This part carries a battery pod that swings below a handrail robot, and joins it to the robot's chassis. Heights count from the swing axis; depths count from the chassis face, toward the rail.

- Chassis: a flat face with four M4 threads, 9.8 mm each side of the middle, at heights 92 and 103.
- Swing: two flanged bushes, 10 mm bore, 12 mm outside, 9 mm long with the flange. The pod's eye has its face at depth 23.5. Its 10 mm journal ends at depth 0.5 and needs a circlip fitted there.
- End of swing: two 4 mm pins stand 4.5 mm out of the eye, 7 mm each side of the axis and 9 mm below it. They must stop the pod at 45 degrees each way.
- A cover 30.6 mm wide inside leaves 8.8 mm outward of the chassis face at the middle; it is round, and leaves 5.6 mm at 15 mm each side. Three 1.6 mm wires come out of the journal's hollow end and share that room. The cover is screwed on at height 20, 10.5 mm each side.
- Load: 166 N down at depth 32.5.
- 100 a year.

The load hangs 35 mm inward of the plate's middle, so the whole leg bends with 166 × 35 = 5.8 N m. I mill it from 6061-T6 in one piece: a 5 mm plate, 30 mm wide, with a round foot.

The weakest place is at the cover's two M3 threads: (30 − 6) × 5² / 6 = 100 mm³, so 58 MPa. Above that a rib, 9.5 mm wide and 3 mm high, stiffens the back. It is narrow so that the wires can run beside it under the cover.

The foot is bored 12 mm over 17 mm for the bushes. A 22 mm pocket from outside gives access to the circlip and lets the wires out. In the foot's face an arc-shaped slot, 4.6 mm wide and 4.5 mm deep, takes the two pins; its ends stop the swing, so no separate stops are needed. The four M4 screws are countersunk, to clear the cover.

CAD program (CadQuery, mm):

```python
"""Leg spine. Around the hanger's axis: x runs up the leg, z from its outer face toward the rail. The wires run beside its rib."""

from math import atan2, cos, degrees, hypot, radians, sin
import cadquery as cq

WALL = 2.5
LEG_X = 60
LEG_SCREW_Y, LEG_SCREW_Z = 10.5, -28
DECK_Z = 60
SPINE_X, SPINE_T, SPINE_SCREW_Y, SPINE_SCREW_ZS = LEG_X + WALL, 5, 9.8, (44, 55)
KEEL_W, KEEL_H, KEEL_Z = 9.5, 3, -25  # the rib along the leg's spine
HINGE_Z, HINGE_SWING, EYE_D, EYE_W, ROD_X = -48, 45, 30, 18, 30
FOOT_X = ROD_X + EYE_W / 2 + 1
FOOT_L = 17
STOP_PIN_D = 4
STOP_PIN_AT = (7, 9)
CLEAR = {2: 2.4, 2.5: 2.9, 3: 3.4, 4: 4.5, 5: 5.5}  # clearance holes
SUNK = {3: 6.72, 4: 8.96}  # countersinks for ISO 10642
SPINE_SCREWS = [(s * SPINE_SCREW_Y, z) for z in SPINE_SCREW_ZS for s in (-1, 1)]
SPINE_H = SPINE_X + SPINE_T - FOOT_X
SPINE_POCKET_D, STOP_SLOT_W, STOP_SLOT_DEPTH = 22, STOP_PIN_D + 0.6, 4.5
LEG_THREADS = [(LEG_SCREW_Z - HINGE_Z, s * LEG_SCREW_Y) for s in (-1, 1)]


def round_ended(start, end, width):
    r = width / 2
    return (
        cq.Workplane("XY")
        .moveTo(start, -r)
        .lineTo(end, -r)
        .lineTo(end, r)
        .lineTo(start, r)
        .threePointArc((start - r, 0), (start, -r))
        .close()
    )


def spine_outline():
    return round_ended(0, DECK_Z - HINGE_Z, EYE_D)


def keel_outline():
    return round_ended(KEEL_Z - HINGE_Z, DECK_Z - HINGE_Z, KEEL_W)


def stop_slot():
    """The eye's two pins swing in it."""
    radius = hypot(*STOP_PIN_AT)
    half = HINGE_SWING + degrees(atan2(*STOP_PIN_AT) - (STOP_SLOT_W - STOP_PIN_D) / 2 / radius)
    inner, outer = radius - STOP_SLOT_W / 2, radius + STOP_SLOT_W / 2

    def polar(r, angle):
        return r * cos(radians(angle)), r * sin(radians(angle))

    return (
        cq.Workplane("XY", origin=(0, 0, SPINE_H - STOP_SLOT_DEPTH))
        .moveTo(*polar(outer, 180 - half))
        .threePointArc((-outer, 0), polar(outer, 180 + half))
        .tangentArcPoint(polar(inner, 180 + half), relative=False)
        .threePointArc((-inner, 0), polar(inner, 180 - half))
        .tangentArcPoint(polar(outer, 180 - half), relative=False)
        .close()
    )


outer_face = cq.Workplane(cq.Plane(origin=(0, 0, 0), xDir=(1, 0, 0), normal=(0, 0, -1)))

result = (
    spine_outline()
    .extrude(SPINE_T)
    .union(keel_outline().extrude(-KEEL_H))
    .union(cq.Workplane("XY").circle(EYE_D / 2).extrude(SPINE_H))
    .copyWorkplane(outer_face)
    .cboreHole(12, SPINE_POCKET_D, SPINE_H - FOOT_L)
    .pushPoints([(z - HINGE_Z, y) for y, z in SPINE_SCREWS])
    .cskHole(CLEAR[4], SUNK[4], 90, SPINE_T)
    .pushPoints(LEG_THREADS)
    .hole(3, SPINE_T)
    .cut(stop_slot().extrude(STOP_SLOT_DEPTH))
)
```
